Design the moving half of a friction hinge that lets a camera shelf turn by hand from level to 45° forward. It grips a fixed knuckle, 20 mm wide and of 8 mm radius, on an M4 bolt. With the shelf level, its underside lies 9 mm above the hinge axis, and two 2.9 mm screws come down through it 17.5 mm to each side and 15 behind the axis. A fixed ledge 2 mm below the axis, reaching 15 mm behind it, has to stop the motion at level. The shelf is 44 mm wide and ends 38 mm behind the axis, where a hand may press with 50 N. Bolt tension of about 200 N must reach the knuckle as friction, year after year. Ten a year, for indoor use.

To turn bolt tension into friction, the fork has to give sideways, so two thin cheeks reach forward round the knuckle from a stiff bar. The cheeks are 3 mm thick and stand 20.2 mm apart. The bolt bends each in by 0.1 mm over a free length of 11, a strain of about 3 × 3 × 0.1/(2 × 11²) = 0.4%, which PETG bears.

I print it solid, on the face that carries the shelf, so the cheeks bend along the layers and not across them.

The bar is 44 x 13 mm and 11 high, as wide as the shelf, and takes both screws in 2.5 mm pilot holes. Its underside lies 2 mm below the axis, so it lands on the ledge exactly at level. It overlaps the ledge by 4 mm, and 50 N at the shelf's end press there with about 146 N. Chamfers of 0.8 mm lead the cheeks over the knuckle.

The part in CadQuery (millimetres):

```python
"""Shelf fork. A bar under the shelf, with two thin cheeks that reach forward round the fixed knuckle.

The origin lies on the level shelf's top, 10 mm in front of the hinge axis and 14 above it; y points to the rear.
"""

import math

import cadquery as cq

CLEAR_M4 = 4.5
SHELF_PILOT = 2.5
WIDE_LEAD_IN = 0.8
SHELF_W = 44
SHELF_T = 5
SHELF_SCREWS = [(-17.5, 25), (17.5, 25)]
PIVOT_AT = (10, -14)
KNUCKLE_W = 20
FORK_BAR, FORK_H, FORK_CHEEK, FORK_PLAY = (21, 34), 11, 3, 0.1  # the pivot bolt draws both cheeks through their play onto the knuckle
FORK_W, FORK_R = KNUCKLE_W + 2 * (FORK_PLAY + FORK_CHEEK), -PIVOT_AT[1] - SHELF_T

(y, z), under = PIVOT_AT, -SHELF_T - FORK_H

cheeks = (
    cq.Workplane("YZ")
    .moveTo(y - FORK_R, -SHELF_T)
    .lineTo(y - FORK_R, z)
    .threePointArc((y, z - FORK_R), (y + math.sqrt(FORK_R**2 - (z - under) ** 2), under))
    .lineTo(FORK_BAR[0], under)
    .lineTo(FORK_BAR[0], -SHELF_T)
    .close()
    .extrude(FORK_W / 2, both=True)
)
gap = (
    cq.Workplane("XY")
    .box(KNUCKLE_W + 2 * FORK_PLAY, FORK_BAR[0] - (y - FORK_R), 2 * FORK_R, centered=(True, False, False))
    .translate((0, y - FORK_R, z - FORK_R))
)
cheeks = cheeks.cut(gap)
inner_faces = cheeks.faces("|X").faces("<X[1] or >X[1]")
cheeks = inner_faces.edges("not >Y").chamfer(WIDE_LEAD_IN)

bar = (
    cq.Workplane("XY", origin=(0, sum(FORK_BAR) / 2, under))
    .rect(SHELF_W, FORK_BAR[1] - FORK_BAR[0])
    .extrude(FORK_H)
    .edges("|Z")
    .fillet(3)
)
pivot_bore = cq.Workplane("YZ").center(y, z).circle(CLEAR_M4 / 2).extrude(FORK_W / 2, both=True)
pilots = (
    cq.Workplane("XY", origin=(0, 0, under))
    .pushPoints(SHELF_SCREWS)
    .circle(SHELF_PILOT / 2)
    .extrude(FORK_H)
)

result = bar.union(cheeks).cut(pivot_bore).cut(pilots)
```
